A refrigerator door is locked by a cam that turns upwards into a fixed part above it. That part is wanted here, and it also steadies the floor of the header that hides it. x from the cabinet's middle, y from the cabinet's face (negative is forward), z from the top of the header's floor.

- Lock axis at x = 0, z = -10.8, running front to back. The cam is 2 mm thick at y = -31 to -29, 10 mm wide, and reaches 22 mm from the axis. It swings up through a quarter turn from the +x side.
- The cabinet offers M6 threads at x = ±50, z = 26 and 42.
- The header's floor has 4.5 mm holes at x = ±20, y = -48, for M4 screws from below. The header's front is at y = -64.
- A tug on the locked door puts 270 N forward on the part.
- Door height varies by a millimetre or two between cabinets.
- Kitchen air; 3,000 a year.

Two jobs at right angles, bolting to a face and standing over the lock, make this an angle bracket. It is 5 mm S235, laser-cut and bent at a 5 mm inside radius, then zinc-plated. That thickness also gives the two M4 holes for the header a full thread.

The cam enters a slot of 32 x 6 mm, centred 8 mm to the +x side because the cam swings in from there. Its tip ends 11 mm above the plate's underside, so it passes right through. The slot leaves 2 mm on either side of the cam.

The upright leg is 130 mm wide. With 270 N about 31 mm below the middle of the bolts, it sees 8.4 N m, or some 15 MPa. Its bolt holes are slots 10 mm high, which allow about 2 mm of setting up or down, to bring the arm onto the header's floor. The door's height needs no setting: with the door 2 mm low, the cam still stands 4 mm above the plate. The arm narrows to 60 mm at the front.

The model, in CadQuery:

```python
"""Keeper."""

import cadquery as cq

PLATE_T = 5
BOLT_HOLE = 6.6
LOCK_Y = -30
HEADER_BOLTS = [(-20, -48), (20, -48)]
BRACKET_W = 130
BRACKET_H = 54
BRACKET_FOOT = 27
BOLT_SPAN = 100
BOLT_MIDDLE = 34
BOLT_GRID = [(s * BOLT_SPAN / 2, z) for s in (1, -1) for z in (-8, 8)]


def pads(plane, size, centres):
    """Rounded rectangles (width, height and corner radius), one plate thickness deep."""
    width, height, radius = size
    sketch = cq.Sketch().rect(width, height).vertices().fillet(radius)
    return cq.Workplane(plane).pushPoints(centres).placeSketch(sketch).extrude(PLATE_T)


# The bend and the upright of the bracket; the inside radius is PLATE_T
bend = 2 * PLATE_T
leg = (
    cq.Workplane("YZ")
    .moveTo(-BRACKET_FOOT, 0)
    .lineTo(-bend, 0)
    .tangentArcPoint((0, bend), relative=False)
    .lineTo(0, BRACKET_H)
    .lineTo(-PLATE_T, BRACKET_H)
    .lineTo(-PLATE_T, bend)
    .tangentArcPoint((-bend, PLATE_T), relative=False)
    .lineTo(-BRACKET_FOOT, PLATE_T)
    .close()
    .extrude(BRACKET_W / 2, both=True)
    .cut(pads("XZ", (BOLT_HOLE, 10, 3), [(u, BOLT_MIDDLE + v) for u, v in BOLT_GRID]))
)

plate = (
    cq.Workplane("XY")
    .polyline([(-BRACKET_W / 2, -BRACKET_FOOT), (BRACKET_W / 2, -BRACKET_FOOT), (30, -58), (-30, -58)])
    .close()
    .extrude(PLATE_T)
    .edges("|Z")
    .edges("<Y")
    .fillet(5)
)

header_holes = cq.Workplane("XY").pushPoints(HEADER_BOLTS).circle(4 / 2).extrude(PLATE_T)  # tapped M4

result = (
    leg.union(plate)
    .cut(header_holes)
    .cut(pads("XY", (32, 6, 2.5), [(8, LOCK_Y)]))
)
```
